Inside an electric cylinder, this part keeps the nut of a 16 mm ball screw from turning with it, against up to 7.2 N·m. It sits under the nut's flange (48 mm across; six M5 button-head screws, heads 9.5 across and 2.75 high, on a 38 mm circle at 0, 45, 135, 180, 225 and 315°) and slides ±50 mm in an aluminium barrel, bore 54 mm, with keyways 8 mm wide that reach a radius of 31 mm at 0 and 180°. At mid stroke a grease port at 270° and the midpoint between two limit switches at 90° lie 3 mm below the flange; the switches look for a 4 × 3 mm magnet. A rubber ring, 46 mm outside and 22 inside, waits 60 mm below the flange as the end stop. We build 180 cylinders a year.

It slides on aluminium with little grease, so I choose phosphor bronze, milled from plate. The disc is 53.6 across and 8 thick, with two keys 7.6 wide that reach out to a radius of 30.5.

The torque puts 7.2/(2 × 0.028) = 130 N on each key. Over about 2.5 × 8 mm of flank that is 6.5 MPa. Small reliefs at the roots let the keys' flanks be milled clean.

A recess 2 deep centres the nut's flange. Screw heads sink 3 mm into the other face, so the rubber meets a flat surface, 54 mm below mid stroke.

The nut has no screws at 90 and 270°. That leaves room for a 3 mm grease way from the rim to the screw, right under the nut, and opposite it for a blind seat of 4.1 for the magnet.

CAD program (CadQuery, mm):

```python
"""Piston. The nut's flange sits in its recess, at z = 6; its flat face, z = 0, is down and meets the rubber ring."""

import math
import cadquery as cq

CLEAR = {3: 3.4, 4: 4.5, 5: 5.5, 6: 6.6, 8: 9, 10: 11, 12: 13.5}
SCREW_HOLE = 18
BORE_D = 54
KEYWAY_W = 8
KEYWAY_R = 31
NUT_FLANGE_D = 48
NUT_PCD = 38
NUT_SCREWS = [(NUT_PCD / 2 * math.cos(math.radians(a)), NUT_PCD / 2 * math.sin(math.radians(a))) for a in (0, 45, 135, 180, 225, 315)]
PISTON_T, PISTON_PLAY, PISTON_RECESS, PISTON_SINK, GREASE_WAY = 8, 0.4, 2, (10, 3), 3  # the screws' heads are sunk in it
PISTON_R = (BORE_D - PISTON_PLAY) / 2
MAGNET_SEAT = (4.1, 3.3)
MAGNET_H = (PISTON_T - PISTON_RECESS) / 2

keys = (
    cq.Workplane("XY")
    .box(2 * KEYWAY_R - 1, KEYWAY_W - PISTON_PLAY, PISTON_T, centered=(True, True, False))
    .edges("|Z")
    .fillet(1)
)
# reliefs at the roots of the keys
reliefs = (
    cq.Workplane("XY")
    .rarray(2 * 26.9, KEYWAY_W - PISTON_PLAY + 3.2, 2, 2)
    .circle(1.6)
    .extrude(PISTON_T)
)
sinks = cq.Workplane("XY").pushPoints(NUT_SCREWS).circle(PISTON_SINK[0] / 2).extrude(PISTON_SINK[1])
# leads to the screw, right under the nut
grease_way = cq.Workplane("XZ", origin=(0, 0, MAGNET_H)).circle(GREASE_WAY / 2).extrude(PISTON_R)
# the magnet faces the limit switches
magnet_seat = (
    cq.Workplane("XY", origin=(0, 0, MAGNET_H))
    .polyline([
        (0, PISTON_R),
        (MAGNET_SEAT[0] / 2, PISTON_R),
        (MAGNET_SEAT[0] / 2, PISTON_R - MAGNET_SEAT[1]),
        (0, PISTON_R - MAGNET_SEAT[1] - 0.3 * MAGNET_SEAT[0]),  # the drill's point
    ])
    .close()
    .revolve(360, (0, 0), (0, 1))
)

piston = (
    cq.Workplane("XY")
    .circle(PISTON_R)
    .extrude(PISTON_T)
    .union(keys)
    .cut(reliefs)
    .faces(">Z")
    .workplane(origin=(0, 0, 0))
    .hole(SCREW_HOLE)
    .pushPoints(NUT_SCREWS)
    .hole(CLEAR[5])
    .pushPoints([(0, 0)])
    .hole(NUT_FLANGE_D + 0.1, PISTON_RECESS)
    .cut(sinks)
    .cut(grease_way)
    .cut(magnet_seat)
)

result = piston
```
